Design the visible housing of an indoor wall lamp, which carries two lamp posts and covers the mains wiring. Take the middle of its front as datum, with the front 30 mm from the wall. Behind it is a wall plate, 60 wide and 152 high, whose face lies 28.1 mm back. The plate's side ears are 56.5 apart outside, each with an M4 nut at mid-height, 15 mm back. Its top ear has its upper face 77.5 up and a 4.5 mm hole, also 15 back. Two posts with 19 mm feet stand on the front, centred 33 above and 33 below the middle and held by M10 x 1 threaded tubes at 30 above and 30 below the middle; they push and pull with up to 180 N. A rocker switch needs a 19.4 x 12.9 opening in a 1.25 to 2 mm panel, and an M4 earth stud needs a place. Room on the wall is 80 x 180 mm, and the yearly number is 2,000.

Sheet suits this: 1.5 mm DC01, cut by laser and folded, with the corners welded and dressed, then powder coated. The thickness falls within the switch's panel range, and one 1.0 mm inner bend radius serves all four folds.

The front is 60 x 158. The sides run back 28.1 mm, so their rims land on the plate, and they stiffen the front against the posts' 180 N. Inside, the width is 57, which slips over the ears, and the top's inner face sits on the top ear at 77.5.

Two 10.3 holes, 60 apart, clear the threaded tubes. A 4 mm hole in the top takes a clinched stud that drops into the ear, so the box hangs by itself while the side screws go in through 5 mm holes. The switch opening is in one side, 52 above the middle, where a hand finds it. The earth stud's hole is in the same side, 48 below, and its spot is masked from the powder.

The model, in CadQuery:

```python
"""Wall box. Face on z = 0, sides rising toward the wall; +y is down."""

import cadquery as cq

DEPTH, BOX_H = 30, 158  # depth from the wall
BOX_W = 60
BOX_T, BOX_R = 1.52, 1.0
CORNER_GAP, CORNER_RELIEF = 0.2, 0.8  # the corners are welded shut and dressed; drawn and made as folded
PLATE_T = 1.9
BOX_D = DEPTH - PLATE_T
SIDE_SCREW_Z, SIDE_HOLE = 15, 5
M10_HOLE = 10.3  # clears the M10 x 1 lamp thread
BOX_EARTH_Y = -48
CLINCH_STUD = 4
SWITCH_Y, SWITCH_Z, SWITCH_CUT = 52, 16, (19.4, 12.9)  # standard rocker cut-out for a 1.25 to 2 panel, in the +x side
POST_PITCH = 66
CORD_Z = -3
BASE = (True, True, False)


def channel(plane, width, height, t, r):
    """Section of a sheet with both edges folded up."""
    x, outer = width / 2, r + t
    return (
        cq.Workplane(plane)
        .moveTo(-x, height)
        .lineTo(-x, outer)
        .tangentArcPoint((outer, -outer))
        .lineTo(x - outer, 0)
        .tangentArcPoint((outer, outer))
        .lineTo(x, height)
        .lineTo(x - t, height)
        .lineTo(x - t, outer)
        .tangentArcPoint((-r, -r))
        .lineTo(-x + outer, t)
        .tangentArcPoint((-r, r))
        .lineTo(-x + t, height)
        .close()
    )


bend = BOX_R + BOX_T
fold = bend + CORNER_RELIEF

sides = channel("XZ", BOX_W, BOX_D, BOX_T, BOX_R).extrude(BOX_H / 2, both=True)
reliefs = (
    cq.Workplane("XY")
    .rarray(1, BOX_H, 1, 2)
    .box(BOX_W - 2 * bend, 2 * fold, BOX_T, centered=BASE)
)
ends = channel("YZ", BOX_H, BOX_D, BOX_T, BOX_R).extrude(BOX_W / 2 - fold, both=True)
end_flanges = (
    cq.Workplane("XY", origin=(0, 0, fold))
    .rarray(1, BOX_H - BOX_T, 1, 2)
    .box(BOX_W - 2 * (BOX_T + CORNER_GAP), BOX_T, BOX_D - fold, centered=BASE)
)

lamp_holes = (
    cq.Workplane("XY")
    .rarray(1, POST_PITCH + 2 * CORD_Z, 1, 2)
    .circle(M10_HOLE / 2)
    .extrude(BOX_D)
)
end_stud = (
    cq.Workplane("XZ")
    .center(0, DEPTH - SIDE_SCREW_Z)
    .circle(CLINCH_STUD / 2)
    .extrude(BOX_H)
)
side_holes = (
    cq.Workplane("YZ")
    .center(0, DEPTH - SIDE_SCREW_Z)
    .circle(SIDE_HOLE / 2)
    .extrude(BOX_W, both=True)
)
switch_side = (
    cq.Workplane("YZ")
    .moveTo(-SWITCH_Y, DEPTH - SWITCH_Z)
    .rect(*SWITCH_CUT)
    .moveTo(-BOX_EARTH_Y, DEPTH - SWITCH_Z)
    .circle(CLINCH_STUD / 2)
    .extrude(BOX_W)
)

result = (
    sides.cut(reliefs)
    .union(ends)
    .union(end_flanges)
    .cut(lamp_holes)
    .cut(end_stud)
    .cut(side_holes)
    .cut(switch_side)
)
```
